A drone's two rotor arms are tied together by braces, and this lower clamp half holds a brace fitting on its arm. With the origin on the axis of the 45 mm arm, the upper half ends 1 mm above it, is 42 mm wide along the arm, and has M6 threads 36 mm to each side, 12 mm deep. The brace runs 68 mm above the axis and pulls with up to 180 N, which tries to tip the fitting. The brace must lift off without disturbing the motors at the arm's end. Spray and sun reach it; 80 a year.

Tipping is the load to hold: 180 N × 68 mm = 12.2 N m about the tube. The screws can't stop a clamp from turning on a round tube, but the brace can: it is glued into a fitting on each arm, and its pull tips the two against each other. So it takes the moment in bending, with about 8 MPa in its 35 × 2 mm carbon tube. The cap has only to keep the fitting seated. With 300 N in each screw and a friction of 0.2, the clamp also holds 4 × 0.2 × 300 = 240 N along the arm. The screws pull 9.75 mm outside the middle of the ring's 7.5 mm wall, which puts about 8 MPa in it. Printed nylon breaks at some 45 MPa, but under a steady load it bears well under half of that, so the screws must not be tightened much further. Nylon creeps, so they are tightened to 300 N again at each service. So the cap is printed in PA12, with no mould to pay for at 80 a year. It prints on its side, with the bore's round profile lying in the layers.

The half-ring is 7.5 mm thick at the bottom and 42 mm wide, to match the upper half. Its joint face lies 1 mm below the axis, so a 2 mm gap stays open and the screws draw the clamp onto the tube.

The screws enter from below. They seat on washers with 10 mm of nylon above them. On the brace's side a 14 mm recess gives the washer room; on the other side the ear's underside is open. With both screws out the cap drops away, and the brace lifts off upward.

The model, in CadQuery:

```python
"""Brace cap."""

import cadquery as cq

WASHER_M6 = (6.4, 12, 1.6)
ARM_D = 45
BRACE_UP = 68
FITTING_W, FITTING_REACH, FITTING_BACK, FITTING_RING = 42, 74, 24, 30
FITTING_SCREW, FITTING_EAR, FITTING_SEAT, FITTING_GAP = 36, (20, 30), 11, 2  # a cap clamps it on the arm

FITTING_SCREWS = [(-FITTING_SCREW, 0), (FITTING_SCREW, 0)]

r = FITTING_W / 2
side = cq.Workplane("XZ", origin=(0, r, 0))

web = (
    side.polyline([
        (FITTING_BACK, 0),
        (FITTING_BACK, BRACE_UP),
        (-FITTING_REACH, BRACE_UP),
        (-FITTING_REACH, BRACE_UP - r - 6),
        (-FITTING_RING - 16, -r),
        (0, -FITTING_RING + 2),
    ])
    .close()
    .extrude(FITTING_W)
    .edges("|Y")
    .edges(cq.selectors.NearestToPointSelector((-FITTING_RING - 16, 0, -r)))
    .fillet(16)
)
ring = side.circle(FITTING_RING).extrude(FITTING_W)
ear = (
    side.center(FITTING_SCREW, FITTING_EAR[1] / 2 - FITTING_SEAT)
    .rect(*FITTING_EAR)
    .extrude(FITTING_W)
    .edges("|Y")
    .fillet(2)
)
arm = side.circle(ARM_D / 2).extrude(FITTING_W)

# Below the arm's axis
below = (
    cq.Workplane("XY", origin=(0, 0, -FITTING_GAP / 2))
    .rect(4 * FITTING_REACH, 2 * FITTING_W)
    .extrude(-2 * FITTING_RING)
)

underside = cq.Plane(origin=(0, 0, -FITTING_RING), xDir=(1, 0, 0), normal=(0, 0, -1))

cap = (
    web.union(ring)
    .union(ear)
    .cut(arm)
    .intersect(below)
    .copyWorkplane(cq.Workplane(underside))
    .pushPoints(FITTING_SCREWS)
    .cboreHole(7, WASHER_M6[1] + 2, FITTING_RING - FITTING_SEAT, FITTING_RING)  # ISO 273 coarse
)

result = cap
```
